- Lower suspension link of a 33 kg camera car; it carries the wheel's load to two shock absorbers.
- Datum: axis of the inner hinge pin, 6 mm, at the middle of its length. The pin runs through two plates with inner faces 72 mm apart.
- Outer hinge: 5 mm pin, parallel, 141 mm out, through a hub 29 mm wide.
- Shock eyes: 84 mm out, 31 mm to each side of the middle, 8.35 mm wide over their bushes, on 5 mm screws put in from the outer edges.
- Swings 2 degrees down and 18 up from rest.
- Hard landing: 380 N up and 260 N outward at the outer pin; each shock pushes down with 320 N.
- Sand, stones, water. 800 a year.

The worst bending is at the shocks: 380 N x 57 mm = 21.7 N m. I mill the arm from 6061-T6, 10 mm thick. At that section the slots and screw holes leave about 510 mm³ of section modulus, so the stress is 42 MPa, far below yield, with room for kerb knocks.

The inner end is 71.4 mm wide, which leaves 0.3 mm a side between the plates. The outer end is a fork with a 29.4 mm gap and 5.3 mm prongs. Both ends are rounded about their pins so they can swing.

Each shock eye sits in an 8.4 mm slot. Its screw passes a 5.8 mm outer wall and threads into an 11.8 mm web on the inner side, so it is held at both ends. Each outer wall has this one hole only: a second one, 69 mm out, would have no thread behind it in the web and could hold no shock.

The arm is 82 mm wide at the shocks and tapers to 40 mm at the fork. Four windows take out metal between the load paths. The hinge holes are reamed in line in a jig, so the pins do not bind.

The model, in CadQuery:

```python
"""Lower arm."""

import cadquery as cq

LOW_LENGTH = 141
LOW_T = 10
ARM_HALF, LOW_HALF, PRONG_HALF, HUB_HALF, ARM_GAP = 35.7, 41, 20, 14.5, 0.2
PIN_D = 6
OUTER_PIN_D = 5
SHOCK_AT = 84
SHOCK_Y = 31
EYE_T = 8


def plate(points):
    """A polygon of the arm's thickness; a third number rounds that corner."""
    body = cq.Workplane("XY", origin=(0, 0, -LOW_T / 2)).polyline([p[:2] for p in points]).close().extrude(LOW_T)
    for p in points:
        if len(p) > 2:
            body = body.edges(cq.selectors.NearestToPointSelector((p[0], p[1], 0))).fillet(p[2])
    return body


def about_x(points):
    return [*points, *[(p[0], -p[1], *p[2:]) for p in reversed(points) if p[1]]]


def pin(x, y, d, depth):
    """A cylinder from y towards -y."""
    return cq.Workplane("XZ", origin=(x, y, 0)).circle(d / 2).extrude(depth)


r, slot, wall = LOW_T / 2, EYE_T / 2 + ARM_GAP, SHOCK_Y - EYE_T / 2 - ARM_GAP
edge = [(9, 22, 5), (-r, 22), (-r, ARM_HALF), (12, ARM_HALF), (58, LOW_HALF, 40), (97, LOW_HALF, 12), (128, PRONG_HALF, 12), (LOW_LENGTH + r, PRONG_HALF),
        (LOW_LENGTH + r, HUB_HALF + ARM_GAP), (107, HUB_HALF + ARM_GAP, 5)]
profile = (
    cq.Workplane("XZ")
    .center(LOW_LENGTH / 2, 0)
    .slot2D(LOW_LENGTH + LOW_T, LOW_T)
    .extrude(LOW_HALF, both=True)
)
part = plate(about_x(edge)).intersect(profile)

windows = [about_x([(16, 23, 3.5), (45, 0, 3.5)]), about_x([(56, 0, 3.5), (70, 15, 3.5), (100, 15, 3.5)])]
for s in (-1, 1):
    windows += [[(17, s * 30.5, 2.6), (51, s * 4, 2.6), (56, s * 15, 2.6), (56, s * 34.5, 2.6)],
                [(u, s * (SHOCK_Y + v), 2.6) for u, v in ((60, -slot), (94, -slot), (94, slot), (60, slot))]]
for window in windows:
    part = part.cut(plate(window))

part = part.cut(pin(0, LOW_HALF, PIN_D, 2 * LOW_HALF))
part = part.cut(pin(LOW_LENGTH, LOW_HALF, OUTER_PIN_D, 2 * LOW_HALF))
for s in (-1, 1):
    part = part.cut(pin(SHOCK_AT, s * LOW_HALF, 5.1, s * (LOW_HALF - SHOCK_Y)))
part = part.cut(pin(SHOCK_AT, wall, 5, 2 * wall))

result = part
```
